This beam joins the front and rear corners on the left of a 75 kg drone, filling the 484 mm between two cross beams and the 64 mm between upper and lower corner plates. From its middle, y rearward, the plates' M5 screws sit at y ±201 and ±223 and their 6 mm pins at ±212, above and below; a load cell takes M5 on top at −16 and −2; guides take M4 at mid-height inside at −155, −107, 142 and 190; and two clips outside, at ±100, take M4 on 28 × 34 mm patterns whose 28 mm side rises 12° rearward. Leads come in at both ends and pass out on the left around y ±186, an 8 mm hose enters from below at −174 and a sensor lead from above at 42, while peak thrust bends the beam upright with 315 N m, in the wet, on 300 craft a year.

The beam has to carry bending, hold many threads and let leads run along its inside, so it is a hollow extrusion in 6063-T6, sawn to 484 mm, milled, drilled and anodised. The section is 28 × 64 mm. Its side walls are 4 mm, but top and bottom are 6 mm, because the bending stress is highest there and the M5 threads need the depth.

The leads leave through two windows, 56 × 32 mm with 12 mm corners. They are cut in the outer wall only and around mid-height, where they cost little strength. The hose and the sensor lead get 12 mm holes for rubber bushes.

The weakest place near the middle is the 12 mm hole in the top at y 42. The section modulus there is about 8,840 mm³, so 315 N m gives 36 MPa, far below the alloy's yield.

The part in CadQuery (millimetres):

```python
"""Left beam."""

from math import atan2, cos, radians, sin
import cadquery as cq

SWEEP = 50  # open arms from the cross axis
HINGE_ROLL = 19  # lean of the pivots, which lays the folded arms one above the other
FOLD = 139
BEAM_W, BEAM_H, BEAM_WALL, BEAM_CHORD = 28, 64, 4, 6  # walls
BEAM_Y = 256  # middle of the cross beams
BAY_Y = BEAM_Y - BEAM_W / 2
CORNER_SCREWS = [(-33, 0), (-55, 0), (0, -33), (0, -55)]  # from where the beams' middles cross
PIN_D, CORNER_PIN = 6, -44  # ISO 8752 pins beside the screws take the arms' moments in shear
SIDE_WINDOW_Y, SIDE_WINDOW = 186, (56, 32, 12)  # cable ways: length, height, corner radius
HOSE_HOLE_Y = -174
LEAD_HOLE_Y = 42
BUSH_HOLE = 12
GUIDE_SCREW = 24
CLIP_Y = 100
CLIP_SCREWS = [(u, v) for u in (-17, 17) for v in (-14, 14)]
TANK_Y = -71
RIB_Y = -60
CELL_SCREWS = (55, 69)
BATTERY_Y = 166
GUIDE_YS = TANK_Y + RIB_Y, BATTERY_Y


def folded_tilt():
    """Slope of the folded arms, seen square to the side beam."""
    sweep, roll, fold = radians(SWEEP), radians(HINGE_ROLL), radians(FOLD)
    along = sin(fold) * cos(roll) * cos(sweep) - cos(fold) * sin(sweep)
    return atan2(sin(fold) * sin(roll), along)


def clip_spots():
    """On the side beam, square to the folded arms."""
    c, s = cos(folded_tilt()), sin(folded_tilt())
    return [(end * CLIP_Y + v * c - u * s, v * s + u * c) for end in (-1, 1) for u, v in CLIP_SCREWS]


def drills(plane, spots, d, length, both=False):
    return cq.Workplane(plane).pushPoints(spots).circle(d / 2).extrude(length, both=both)


corner_spots = [(0, end * (BEAM_Y + dy)) for end in (-1, 1) for dx, dy in CORNER_SCREWS if not dx]
pin_spots = [(0, end * (BEAM_Y + CORNER_PIN)) for end in (-1, 1)]
cell_spots = [(0, TANK_Y + dy) for dy in CELL_SCREWS]
guide_spots = [(y + dy, 0) for y in GUIDE_YS for dy in (-GUIDE_SCREW, GUIDE_SCREW)]

cavity = (
    cq.Workplane("XY")
    .box(BEAM_W - 2 * BEAM_WALL, 2 * BAY_Y, BEAM_H - 2 * BEAM_CHORD)
    .edges("|Y")
    .fillet(1.5)
)

length, height, corner = SIDE_WINDOW
windows = (
    cq.Workplane("YZ")
    .pushPoints([(-SIDE_WINDOW_Y, 0), (SIDE_WINDOW_Y, 0)])
    .rect(length, height)
    .extrude(-BEAM_W)
    .edges("|X")
    .fillet(corner)
)

beam = (
    cq.Workplane("XY")
    .box(BEAM_W, 2 * BAY_Y, BEAM_H)
    .edges("|Y")
    .fillet(1)
    .cut(cavity)
    .cut(windows)
    # chords
    .cut(drills("XY", corner_spots, 5, BEAM_H, both=True))
    .cut(drills("XY", cell_spots, 5, BEAM_H))
    .cut(drills("XY", pin_spots, PIN_D, BEAM_H, both=True))
    .cut(drills("XY", [(0, HOSE_HOLE_Y)], BUSH_HOLE, -BEAM_H))
    .cut(drills("XY", [(0, LEAD_HOLE_Y)], BUSH_HOLE, BEAM_H))
    # side walls
    .cut(drills("YZ", clip_spots(), 4, -BEAM_W))
    .cut(drills("YZ", guide_spots, 4, BEAM_W))
)

result = beam
```
